Each dispenser stores air in two small tanks, one at +1 bar and one at -0.5 bar, so that its pumps need not run for every shot. That makes 600 tanks a year. Each should hold at least 12 mL.

The tank also props the middle of the deck. It stands on a screwed-in plug and reaches up to the deck, 106 mm higher. Zero is the tank's foot. The plug has an M16 × 1 thread and fills the bore up to 8 mm; its 16 × 1.5 mm O-ring lies at the mouth, in a seat 19.8 mm wide and 1.2 mm deep. An M4 × 16 countersunk screw comes down through the 9 mm deck on the same axis.

Three M5 fittings go in from the sides: pump at 14 mm and sensor at 38 mm, both in front, and outlet at 68 mm at the rear. Around the axis there is a space 26 mm square.

Because the tank is also a post, I make it from square aluminium bar, 22 mm across and 106 mm long. The flat sides give the M5 fittings and their gaskets a seat without extra machining.

One deep bore from below makes the chamber: 15 mm wide and 86 mm deep, opened to 16 mm over the first 10 mm for the plug's thread. Above the plug that leaves 13.8 mL. The wall is 3.5 mm, and 1 bar stresses it by only 0.1 × 7.5 / 3.5 = 0.2 MPa; the thickness is there for the M5 threads.

The bore stops 20 mm below the top. The deck screw enters 7 mm into a thread 9 mm deep, so it cannot open the chamber, and the top needs no seal. At the mouth the O-ring's seat leaves 1.1 mm of wall at the flats, which is the thinnest place.

CAD program (OpenSCAD, mm):

```openscad
// Air tank.

$fn = 96;

PLATE_T = 9;
BASE_Z = 3;
POST_H = 112;
FLOOR_Z = BASE_Z + PLATE_T;
DECK_Z = FLOOR_Z + POST_H;
TANK_W = 22;
TANK_BORE = 15;
TANK_DEEP = 86;
PLUG_T = 6;
RING_H = 1.2;
TANK_IN_Z = 32;
TANK_SENSOR_Z = 56;
TANK_OUT_Z = 86;
PITCH = 0.7;  // M4
eps = 0.01;

// A blind thread over its pilot hole, down from z = 0.
module tapped(d, depth) {
    translate([0, 0, -depth])
        cylinder(d = d, h = depth + eps);
    translate([0, 0, -depth - 2 * PITCH])
        cylinder(d = d - PITCH, h = depth + 2 * PITCH);
}

low = FLOOR_Z + PLUG_T;

difference() {
    translate([-TANK_W / 2, -TANK_W / 2, 0])
        cube([TANK_W, TANK_W, DECK_Z - low]);

    translate([0, 0, -eps]) {
        cylinder(d = TANK_BORE, h = TANK_DEEP + eps);
        cylinder(d = 16, h = 10 + eps);
        cylinder(d = 19.8, h = RING_H + eps);  // O-ring 16 x 1.5
    }

    translate([0, 0, DECK_Z - low])
        tapped(4, 9);

    for (z = [TANK_IN_Z, TANK_SENSOR_Z])
        translate([0, 0, z - low])
            rotate([90, 0, 0])
                cylinder(d = 5, h = TANK_W);
    translate([0, 0, TANK_OUT_Z - low])
        rotate([-90, 0, 0])
            cylinder(d = 5, h = TANK_W);
}
```
